When a vacuum interrupter breaks a current, metal vapour flies from its contacts. A shield must catch it before it coats the ceramic wall. Heights are from the lower face of the ring that carries the shield; the moving contact is above.

- The ring's collar has a 70.1 mm bore and ends at 5.5 mm. The shield is lowered through it, must hang on its upper end, and is then brazed there.
- The ceramic's bore is 76 mm.
- The contacts are Ø50. The fixed one lies at −17 to −9, the moving one at 1 to 9 when open. The shield is lowered over the fixed one.
- Shields of Ø64 at the bottle's ends reach to −58 and 59. Keep at least 15 mm from both.
- A bellows cover of Ø49 starts at 30.
- 75 kV impulse across the bottle, with this shield insulated from both ends.
- No burr may stand in the vacuum.
- 1,800 a year.

The shield is a round shell 84 mm long, with narrowed ends and a bead. Spinning over a split mandrel forms all of that in one 1 mm wall. Stainless steel 304 stands the brazing heat and the arc's vapour.

It is Ø70 outside, to pass the ring's collar. Its wall stays (68 − 50) / 2 = 9 mm from the contacts' rims.

A bead swells to Ø73 just above the collar. The shield hangs on it until the braze has set, and it still clears the ceramic by 1.5 mm.

From the bead's place on the collar, the shell reaches from −41.5 to 42.5 mm. That covers the contact gap well to both sides and leaves 16.5 mm to each end shield.

Both ends are drawn in, so that less of the ceramic lies in sight of the arc. The lower end has a floor with a 54 mm hole, which passes the Ø50 contact at assembly. The upper mouth narrows to Ø65 and stays 7 mm clear of the bellows cover. Tumbling takes off the burrs.

The model, in FreeCAD:

```python
"""Arc shield. Its bead hangs it on the ring's collar until the braze has set.

z = 0 is the underside of the shield's floor, 41.5 below the ring's lower face."""

import FreeCAD as App
import Part
from FreeCAD import Vector
from math import atan2, cos, degrees, radians, sin, tan


def polar(radius, angle, centre=(0, 0)):
    return centre[0] + radius * cos(radians(angle)), centre[1] + radius * sin(radians(angle))


def heading(a, b):
    return degrees(atan2(b[1] - a[1], b[0] - a[0]))


BRAZE_PLAY = 0.1
SHIELD_D, SHIELD_MOUTH, SHIELD_HOLE, SHIELD_L, SHIELD_T, SHIELD_COLLAR = 70, 65, 54, 84, 1, 5.5
SHIELD_BEAD, SHIELD_BEAD_L = 73, 9


def outline(points):
    """A polygon in the XZ plane through (x, z) or (x, z, corner radius)."""
    places = [Vector(p[0], 0, p[1]) for p in points]
    corners = []
    for i, point in enumerate(points):
        corner = places[i]
        if len(point) == 2:
            corners.append([corner])
            continue
        radius = point[2]
        back = (places[i - 1] - corner).normalize()
        ahead = (places[(i + 1) % len(places)] - corner).normalize()
        half = back.getAngle(ahead) / 2
        inward = (back + ahead).normalize()
        reach = radius / tan(half)
        corners.append([corner + back * reach,
                        corner + inward * (radius / sin(half) - radius),
                        corner + ahead * reach])
    edges = []
    for corner, following in zip(corners, corners[1:] + corners[:1]):
        if len(corner) == 3:
            edges.append(Part.Arc(*corner).toShape())
        edges.append(Part.LineSegment(corner[-1], following[0]).toShape())
    return Part.Face(Part.Wire(edges))


def folded(points, thick, radius):
    """Section of a bent sheet: the points run along one face, and the metal lies to their left."""
    ways = [heading(a, b) for a, b in zip(points, points[1:])]
    near, far = [points[0]], [polar(thick, ways[0] + 90, points[0])]
    for point, before, after in zip(points[1:], ways, ways[1:]):
        bend = (after - before + 180) % 360 - 180
        near.append((*point, radius + thick * (bend > 0)))
        far.append((*polar(thick / cos(radians(bend / 2)), before + 90 + bend / 2, point), radius + thick * (bend < 0)))
    return outline([*near, points[-1], polar(thick, ways[-1] + 90, points[-1]), *far[::-1]])


BEAD_FOOT = (SHIELD_L - SHIELD_T) / 2 + SHIELD_COLLAR + 2 * BRAZE_PLAY
BEAD_LINE = [(d / 2, BEAD_FOOT + k * SHIELD_BEAD_L / 3) for k, d in enumerate((SHIELD_D, SHIELD_BEAD, SHIELD_BEAD, SHIELD_D))]
SHIELD_LINE = [(SHIELD_HOLE / 2, 0), (SHIELD_D / 2, 0), *BEAD_LINE, (SHIELD_D / 2, SHIELD_L - 8), (SHIELD_MOUTH / 2, SHIELD_L)]
SHELL_R = 3

result = folded(SHIELD_LINE, SHIELD_T, SHELL_R).revolve(Vector(0, 0, 0), Vector(0, 0, 1), 360)
Part.show(result)
```
